This housing keeps the case of a motor's encoder from turning and carries the signal connector; the shaft itself centres the encoder. With the shaft axis at its front face as datum (x across, y up, z rearward, mm), the brake housing in front offers a 37.96 spigot, 2 long, a land 41.2 across on which this housing seats, with a gasket squeezed to 1 mm round it, M2.5 threads at (±14.6,22.2), outside the sealed joint, and at (±6.3,−22), inside it, and a 4 mm lead duct at (0,26.5). The encoder, 36.5 across, begins at z 8 and is held by M2.5 screws at (±21.8,0) on a face at z 5.5; its cores pass above it. On top, at y 31.5 and z 14.5, stands a connector 26 square with M2.5 screws 20 apart, which may see 8 N m; at z 29.5 a cover closes the rear over a gasket squeezed to 2 mm, with M2.5 screws at (±24,±14.5). The body is 55 wide, splashed with coolant, and built 12,000 times a year. Along its corners a key must reach the motor's M5 mounting screws, at (±22.3,±22.3).

Die-cast A380 suits the volume and gives a tight, light box; one slide forms the connector's opening. Three set-ups on the mill finish the faces, pilot and holes.

The 5.5 mm floor carries both the 38 mm pilot bore and the encoder's screws. Its room has wings at the sides for those screws and a channel on top for the cores. The side walls start at 2.2 mm at the rear face.

The two upper screws lie outside the joint's seal, so their heads sit in windows 10 mm deep, open to the side and rear and walled off from the room. The lower two seat in spot faces 0.3 mm deep, which clear the cast fillet. Blind pockets from the front thin the upper corners. A 4 mm duct runs straight from the front into the connector's opening.

The model, in CadQuery:

```python
"""Encoder housing."""

import math
import cadquery as cq

SIDE = 55
HALF = SIDE / 2
NOTCH = 18  # the corner notches, which let a key reach the mounting screws, begin here
NOTCH_R = 3
EDGE_R, BLEND = 1.2, 0.8  # cast edges along the shaft, and the break of the top rear edge
TOP = 31.5  # connector face above the shaft
DRAFT = 1
CORE_DRAFT = 2.2
STOCK = 0.4  # left on cast faces that are machined
LEAD = 0.4  # lead-in of bores and seats
PITCH = {2.5: 0.45, 3: 0.5}
CLEAR = {2.5: 2.9, 3: 3.4}
SHIELD_L = 26
SHEET, STATOR_SHEETS = 0.5, 102
STACK_L = SHEET * STATOR_SHEETS  # of the motor's stator; here it only serves to place this housing along the shaft
HOUSING_X = SHIELD_L + STACK_L
HOUSING_L = 55.5
SPIGOT_D = 38
DUCT, DUCT_D = (0, 26.5), 4  # through the roof, from the front face into the connector's opening; it passes sensor leads with their contacts
SEAM_GAP = 1
ENCODER_X = HOUSING_X + HOUSING_L + SEAM_GAP
ENCODER_L = 29.5
FLOOR_T = 5.5
WINDOW = (14.6, 22.2)
WINDOW_R = 3.35
WINDOW_L = 10
WINDOWS = [WINDOW, (-WINDOW[0], WINDOW[1])]
CORNER_SAVER, CORNER_SAVER_AT, CORNER_SAVER_L = (4.1, 10.4), (14.45, 24.6), 13.5
FLOOR_SCREWS = [(6.3, -22), (-6.3, -22)]
FLOOR_SPOT_D, FLOOR_SPOT = 5.5, 0.3  # spot faces DIN 974 take the cast fillet from under their heads
COUPLING_R = 21.8
COVER_SCREW = (24, 14.5)
COVER_SCREWS = [(i * COVER_SCREW[0], j * COVER_SCREW[1]) for j in (1, -1) for i in (1, -1)]
WALL, INNER_R, CHANNEL, WING, WING_TIP = 2.2, 21.3, 9.3, 11, 9  # room for the encoder and its cores
SIGNAL_X, SIGNAL_WAY_D = 148, 17
COVER_TOP = 26.6
SIGNAL_HOLES, SIGNAL_SCREW, SIGNAL_SCREW_L = 20, 2.5, 8
BASE_SEAT = 3.8


def tan(degrees):
    return math.tan(math.radians(degrees))


def mirrored(half):
    """The corners of a symmetric outline, from those of its right half."""
    return half + [(-x, y, r) for x, y, r in reversed(half)]


def rounded(corners):
    """A sketch through corners (x, y, radius)."""
    sketch = cq.Sketch().polygon([c[:2] for c in corners + corners[:1]])
    for x, y, r in corners:
        sketch = sketch.reset().vertices(cq.selectors.NearestToPointSelector((x, y, 0))).fillet(r)
    return sketch.reset()


def cross(half=HALF, notch=NOTCH, top=None):
    """The square with notched corners that runs through the motor."""
    top = top or half
    return mirrored([(notch, -half, EDGE_R), (notch, -notch, NOTCH_R), (half, -notch, EDGE_R),
                     (half, notch, EDGE_R), (notch, notch, NOTCH_R), (notch, top, EDGE_R + (top > half) * STOCK * 2)])


def drill_depth(d, depth):
    return depth + 1.6 * PITCH[d]


def tapped(plane, points, d, depth):
    """Blind threads and their tap drills, downward from points on a plane."""
    threads = cq.Workplane(plane).pushPoints(points).circle(d / 2).extrude(-depth)
    drills = cq.Workplane(plane).pushPoints(points).circle((d - PITCH[d]) / 2).extrude(-drill_depth(d, depth))
    return threads.union(drills)


def square(side):
    return [(i * side / 2, j * side / 2) for i, j in ((1, 1), (-1, 1), (-1, -1), (1, -1))]


def top_plane(z, y=TOP):
    """The connector face of a housing; its x runs along the shaft."""
    return cq.Plane(origin=(0, y, z), xDir=(0, 0, 1), normal=(0, 1, 0))


COUPLING_SCREWS = [(COUPLING_R, 0), (-COUPLING_R, 0)]
COVER_THREAD = 6.5
BASE_THREAD = SIGNAL_SCREW_L - BASE_SEAT + 1.6 * PITCH[SIGNAL_SCREW]


def metal_saver(size, depth):
    """A blind pocket that thins a heavy place, upward from z = 0."""
    return (
        cq.Workplane()
        .placeSketch(cq.Sketch().rect(*size).vertices().fillet(2).reset())
        .extrude(depth, taper=CORE_DRAFT - 0.2)
        .faces(">Z").edges().fillet(0.7)
    )


def encoder_room(wing, wing_tip, bottom):
    """The room round the encoder: a channel on top for its cores, wings for its coupling.."""
    out, low = HALF - WALL, NOTCH - WALL
    shoulder = math.sqrt(INNER_R ** 2 - CHANNEL ** 2)
    return mirrored([(low, -bottom, 2.5), (low, -wing, 3), (out, -wing_tip, 2.5), (out, wing_tip, 2.5), (NOTCH, wing, 2),
                     (CHANNEL, shoulder, 2), (CHANNEL, COVER_TOP - WALL, 2.5)])


HOUSING_ROOM = encoder_room(WING, WING_TIP, HALF - WALL)
ENCODER_CAST_TOP = TOP + STOCK / 2 + (ENCODER_L + 2 * STOCK) * tan(DRAFT)
FLOOR_DUCT_L = SIGNAL_X - SIGNAL_WAY_D / 2 - ENCODER_X + 1.5


def encoder_housing_core():
    return (
        cq.Workplane(origin=(0, 0, ENCODER_L + STOCK))
        .placeSketch(rounded(HOUSING_ROOM))
        .extrude(FLOOR_T - ENCODER_L - STOCK, taper=CORE_DRAFT - 0.2)
        .faces("<Z").edges().fillet(0.6)
    )


def signal_way():
    return (
        cq.Workplane(top_plane(SIGNAL_X - ENCODER_X, ENCODER_CAST_TOP))
        .circle(SIGNAL_WAY_D / 2)
        .extrude(INNER_R - ENCODER_CAST_TOP, taper=CORE_DRAFT + 1)
    )


def window_slot(z, radius, reach):
    """A slot round the right window's screw, open to the side of the housing."""
    x, y = WINDOW
    return (
        cq.Workplane(origin=(0, 0, z))
        .moveTo(x, y - radius)
        .lineTo(reach, y - radius)
        .lineTo(reach, y + radius)
        .lineTo(x, y + radius)
        .threePointArc((x - radius, y), (x, y - radius))
        .close()
    )


def encoder_housing_casting():
    rough_window = window_slot(ENCODER_L + STOCK, WINDOW_R - 0.3, NOTCH + 1.2).extrude(-WINDOW_L, taper=CORE_DRAFT + 1)
    casting = (
        cq.Workplane(origin=(0, 0, ENCODER_L + STOCK))
        .placeSketch(rounded(cross(HALF, NOTCH + 0.2, ENCODER_CAST_TOP)))
        .extrude(-ENCODER_L - 2 * STOCK, taper=DRAFT)
        .cut(encoder_housing_core())
        .cut(signal_way())
        .cut(rough_window)
        .cut(rough_window.mirror("YZ"))
    )
    # the upper corners are cored out from the front
    saver = metal_saver(CORNER_SAVER, CORNER_SAVER_L)
    for side in (1, -1):
        casting = casting.cut(saver.translate((side * CORNER_SAVER_AT[0], CORNER_SAVER_AT[1], -STOCK)))
    return casting


def drilled(points, d, depth):
    """Drills that enter at the front face, z = 0."""
    return cq.Workplane().pushPoints(points).circle(d / 2).extrude(depth)


machined = cq.Workplane().box(2 * SIDE, 2 * TOP, ENCODER_L, centered=(True, True, False))
spigot_seat = (
    cq.Workplane("XZ")
    .polyline([(0, 0), (SPIGOT_D / 2 + LEAD, 0), (SPIGOT_D / 2, LEAD), (SPIGOT_D / 2, FLOOR_T), (0, FLOOR_T)])
    .close()
    .revolve(360, (0, 0), (0, 1))
)
window = window_slot(ENCODER_L, WINDOW_R, NOTCH + 1).extrude(-WINDOW_L)
floor_spots = (
    cq.Workplane(origin=(0, 0, FLOOR_T - FLOOR_SPOT))
    .pushPoints(FLOOR_SCREWS)
    .circle(FLOOR_SPOT_D / 2)
    .extrude(ENCODER_L)
)
# the top edge that stands over the cover is broken
top_break = (
    cq.Workplane("YZ")
    .polyline([(TOP - BLEND, ENCODER_L), (TOP, ENCODER_L), (TOP, ENCODER_L - BLEND)])
    .close()
    .extrude(HALF, both=True)
)

housing = (
    encoder_housing_casting()
    .intersect(machined)
    .cut(spigot_seat)
    .cut(window)
    .cut(window.mirror("YZ"))
    .cut(drilled(WINDOWS, CLEAR[2.5], ENCODER_L - WINDOW_L + 1))
    .cut(drilled(FLOOR_SCREWS, CLEAR[2.5], FLOOR_T + 1))
    .cut(floor_spots)
    .cut(drilled(COUPLING_SCREWS, 2.5, FLOOR_T + 1))
    .cut(drilled([DUCT], DUCT_D, FLOOR_DUCT_L))
    .cut(top_break)
    .cut(tapped(cq.Plane.XY((0, 0, ENCODER_L)), COVER_SCREWS, 2.5, COVER_THREAD))
    .cut(tapped(top_plane(SIGNAL_X - ENCODER_X), square(SIGNAL_HOLES), SIGNAL_SCREW, BASE_THREAD))
)

result = housing
```
